- Leads the cable that feeds a powered leg past the hip joint, so that it keeps clear of the moving thigh.
- Mounting: flat outer face of the hip block, two M4 threads, 22 mm in front of and behind the datum.
- Cable: 6 mm over its braid. It must cross 22 mm outside the datum, level, heading forward and 38° outward.
- The thigh swings through 129°, so the cable flexes at each step and will be replaced. Its plug is far larger than 6 mm, and the cable must come out without tools.
- Load: only the cable's own spring.
- Indoors; 20 a year, half for each leg. One part for both is preferred.

The skewed barrel would need several set-ups to mill and an awkward mould. At 20 a year I print it in PA12 by powder sintering, where the angle costs nothing and the material can flex.

The barrel is 12 mm across and 20 mm long, with a 6 mm bore. A slot along its full length is 5 mm wide, so the cable snaps in from the side and its plug never has to pass through. The slot faces away from the hip block, where a thumb can reach it.

The cable bends over both mouths of the bore at each step, and square edges there would chafe its braid. Both are therefore rounded to 2 mm; the barrel's wall is 3 mm, so there is room.

A 9 × 8 mm stem holds the barrel out at 22 mm. It stands on a foot of 56 × 14 × 4 mm with two clearance holes for the M4 screws.

The shape is the same above and below its middle. Turned over, it points the cable correctly on the other leg.

CAD program (CadQuery, mm):

```python
"""Cable guide. X outward from the hip block's outer face, -Y forward; the hip cable snaps into its barrel."""

from math import cos, radians, sin
import cadquery as cq

GUIDE_PITCH, GUIDE_OUT, GUIDE_ANGLE, CABLE_D = 44, 22, 38, 6
CLEAR = {3: 3.4, 4: 4.5, 5: 5.5, 6: 6.6}

angle = radians(GUIDE_ANGLE - 90)
way = cq.Plane(origin=(GUIDE_OUT, 0, 0), xDir=(0, 0, 1), normal=(cos(angle), sin(angle), 0))

plate = cq.Workplane("YZ").rect(GUIDE_PITCH + 12, 14).extrude(4).edges("|X").fillet(5)
arm = cq.Workplane("YZ").center(-1.5, 0).rect(9, 8).extrude(GUIDE_OUT).edges("|X").fillet(1.5)
barrel = cq.Workplane(way).workplane(offset=-8).circle(CABLE_D / 2 + 3).extrude(20)
bore = cq.Workplane(way).workplane(offset=-14).circle(CABLE_D / 2).extrude(26)
slot = cq.Workplane(way).workplane(offset=-9).center(0, -4).rect(5, 8).extrude(22)
screws = (
    cq.Workplane("YZ")
    .pushPoints([(k * GUIDE_PITCH / 2, 0) for k in (1, -1)])
    .circle(CLEAR[4] / 2)
    .extrude(4)
)

result = (
    plate.union(arm)
    .union(barrel)
    .cut(bore)
    .edges("%CIRCLE")
    .filter(lambda edge: abs(edge.radius() - CABLE_D / 2) < 0.01)
    .fillet(2)  # the cable bends over them at each step
    .cut(slot)
    .cut(screws)
)
```
